A museum guide robot rolls on four swivel castors that stand 90.5 mm high, while the underside of its chassis plate lies 100 mm above the floor; this part fills the gap at each castor. The castor's top plate is 60 x 60 mm, with four M5 screws in a 46 mm square that pass up into threads in the chassis plate. When the robot is tipped, one castor carries 280 N, and 600 pieces are needed a year.

The gap is 9.5 mm, which 9.53 mm (3/8 inch) aluminium plate fills as it comes, without facing. The piece is laser-cut from 6061-T6, and its holes are drilled in a jig.

The outline repeats the castor's 60 x 60 mm plate with 6 mm corners, so the castor is backed over its whole edge. Four 5.5 mm holes let the M5 screws through to the chassis.

A 44 mm bore takes out 42 % of the square. Nearly 2,000 mm² are left to bear on, and 280 N press there with only 0.14 N/mm², so the middle isn't missed. The piece is the same from both sides and can't be fitted wrongly.

The model, in CadQuery:

```python
"""Castor riser."""

import cadquery as cq

CLEAR = {2.5: 2.9, 3: 3.4, 4: 4.5, 5: 5.5, 6: 6.6}  # ISO 273 clearance holes
CASTOR_PLATE = (60, 60)
CASTOR_HOLES = (46, 46)
RISER_T = 9.53
RISER_BORE = 44

riser = (
    cq.Workplane("XY")
    .rect(*CASTOR_PLATE)
    .extrude(RISER_T)
    .edges("|Z")
    .fillet(6)
    .faces(">Z")
    .workplane(origin=(0, 0, RISER_T))
    .hole(RISER_BORE)
    .faces(">Z")
    .workplane(origin=(0, 0, RISER_T))
    .rect(*CASTOR_HOLES, forConstruction=True)
    .vertices()
    .hole(CLEAR[5])
)

result = riser
```
